Design the padding of a headrest for a clinic chair. It is glued to the front of a 12 mm plywood board, 157 mm high, 257 mm wide at the bottom and 269 mm at the top, with corners rounded to about 47 mm below and 33 mm above. Two T-nuts sit in the board on its upright middle line, 35 mm above and below its middle; their flanges, 19 mm across, stand 1.2 mm proud of its front. A vinyl cover 1 mm thick is drawn over it and sewn to a cloth behind the board. The chair's back reclines to 25 degrees above horizontal, and then the pad carries a head of up to about 110 N for some minutes at a time. Needed: 300 a year.

A head needs a soft, wide face, and a stretched cover needs edges without corners. I mould the block in foam, in a simple open form, since a shape that curves on all sides can't be cut from sheet in one pass.

The back is flat, for gluing, and follows the board's outline. Over the T-nuts' flanges the foam simply gives by 1.2 mm. The pad is about 75 mm thick. Its sides rise nearly straight from the board and then curve inward, by about 29 mm at the face. The vinyl lies on that curve without folds, and no hard edge meets the neck.

A nearly flat face of some 210 x 100 mm remains. A round head doesn't bear on all of it: on a patch some 120 mm across, or 0.0113 m2, 110 N is about 10 kPa. Soft upholstery foam, which yields by 40% at about 3 kPa, would be pressed nearly through to the plywood. The block therefore needs a firm grade, of about 6 kPa at 40%, which should leave some 30 mm under the head. A trial block under 110 N must confirm that before the grade is settled. The outline is 1 mm smaller all round than the finished pad, which leaves room for the cover.

The model, in build123d:

```python
"""Headrest foam. z = 0 is the back of the plywood board, so the foam starts at z = 12; +y points up the chair's back."""

from functools import cache
from math import cos, hypot, radians, sin
from build123d import *

SEAT_HALF = 238
PLY = 12
VINYL = 1
SEAT_PAD = ([(-242, -234, 60), (242, -234, 60), (242, 210, 60), (-242, 210, 60)], 114, 50)  # outline, height, width of the rounded edge
SEAT_DISH = [(125, 104, 120), (200, 118)]  # between the raised sides
LUMBAR_PAD = ([(-158, 0, 22), (158, 0, 22), (138, 317, 22), (-138, 317, 22)], 66, 34)
SHOULDER_PAD = ([(-138, 317, 22), (138, 317, 22), (126, 497, 22), (-126, 497, 22)], 54, 30)
BOLSTER = ([(158.5, 0, 26), (240, 0, 26), (241, 170, 300), (215, 320, 300), (176, 496, 22), (126.5, 496, 22)], 96, 21)
BACK_OUTLINE = BOLSTER[0][1:-1]
HEAD_PAD = ([(-130, -80, 48), (130, -80, 48), (136, 80, 34), (-136, 80, 34)], 88, 32)
SUPPORT_PAD = ([(-100, -52, 42), (100, -52, 42), (100, 52, 42), (-100, 52, 42)], 64, 32)
CUT = Mode.SUBTRACT
PLANES = {"x": Plane.YZ, "y": Plane.XZ, "z": Plane.XY}
WAYS = {"x": Vector(1, 0, 0), "y": Vector(0, 1, 0), "z": Vector(0, 0, 1)}


def both(size, middle=0):
    return middle - size / 2, middle + size / 2


def mirrored(half):
    """A whole outline from its right half."""
    return [*half, *((-p[0], *p[1:]) for p in reversed(half))]


def outline(*points):
    """A polygon; a third number rounds that corner."""
    with BuildSketch() as sketch:
        turning = sum(a[0] * b[1] - a[1] * b[0] for a, b in zip(points, points[1:] + points[:1]))
        Polygon(*[p[:2] for p in (points if turning > 0 else points[::-1])], align=None)
        for x, y, r in (p for p in points if len(p) > 2 and p[2]):
            fillet(sketch.vertices().sort_by_distance((x, y, 0))[0], r)
    return sketch.sketch


def shifted(a, b, c, by):
    """The corner b of the path a, b, c, moved to the left, and the sense in which the path turns there."""
    a, b, c = (Vector(*p[:2]) for p in (a, b, c))
    into = (b - a if b != a else c - b).normalized()
    out = (c - b).normalized() if c != b else into
    moved = b + Vector(-into.Y - out.Y, into.X + out.X) * (by / (1 + into.dot(out)))
    sense = into.cross(out).Z
    return moved.X, moved.Y, (sense > 1e-9) - (sense < -1e-9)


def prism(sketch, axis, span, mode=Mode.ADD):
    """Extrudes a sketch along an axis. Its own axes are (y, z), (x, z) or (x, y)."""
    low, high = sorted(span)
    extrude(Pos(WAYS[axis] * low) * PLANES[axis].location * sketch, high - low, dir=WAYS[axis], mode=mode)


def inset(points, by, rounder=0):
    """An outline drawn in on all sides."""
    trios = zip([points[-1], *points], points, [*points[1:], points[0]])
    return outline(*[(*shifted(a, b, c, by)[:2], b[2] - by + rounder) for a, b, c in trios])


def pad_sections(pad, under=0):
    """Sections of an upholstered pad, or of the surface that lies so far under its skin."""
    points, height, edge = pad
    sections = []
    for angle in map(radians, (0, 10, 20, 31, 43, 56, 70, 84)):
        out, up = height * cos(angle), edge * sin(angle)
        sink, by = under / hypot(out, up), edge * (0.92 * (1 - cos(angle)) + 0.08 * sin(angle))
        sections.append(Pos(0, 0, height * sin(angle) - sink * up) * inset(points, by + sink * out, by * max(1 - min(p[2] for p in points) / edge, 0)))
    return sections


def pad_body(name, under=0):
    loft(pad_sections(PADS[name], under))
    if name == "seat":
        prism(Pos(0, -under) * outline(*mirrored(SEAT_DISH)), "y", both(4 * SEAT_HALF), CUT)


@cache
def pad_foam(name, board=0):
    with BuildPart() as foam:
        pad_body(name, VINYL)
        if board:
            split(bisect_by=Plane.XY.offset(board))
    return foam.part


PADS = {"seat": SEAT_PAD, "lumbar": LUMBAR_PAD, "shoulder": SHOULDER_PAD, "head": HEAD_PAD, "support": SUPPORT_PAD, "bolster": BOLSTER,
        "back": (mirrored(BACK_OUTLINE),)}

result = pad_foam('head', PLY)
```
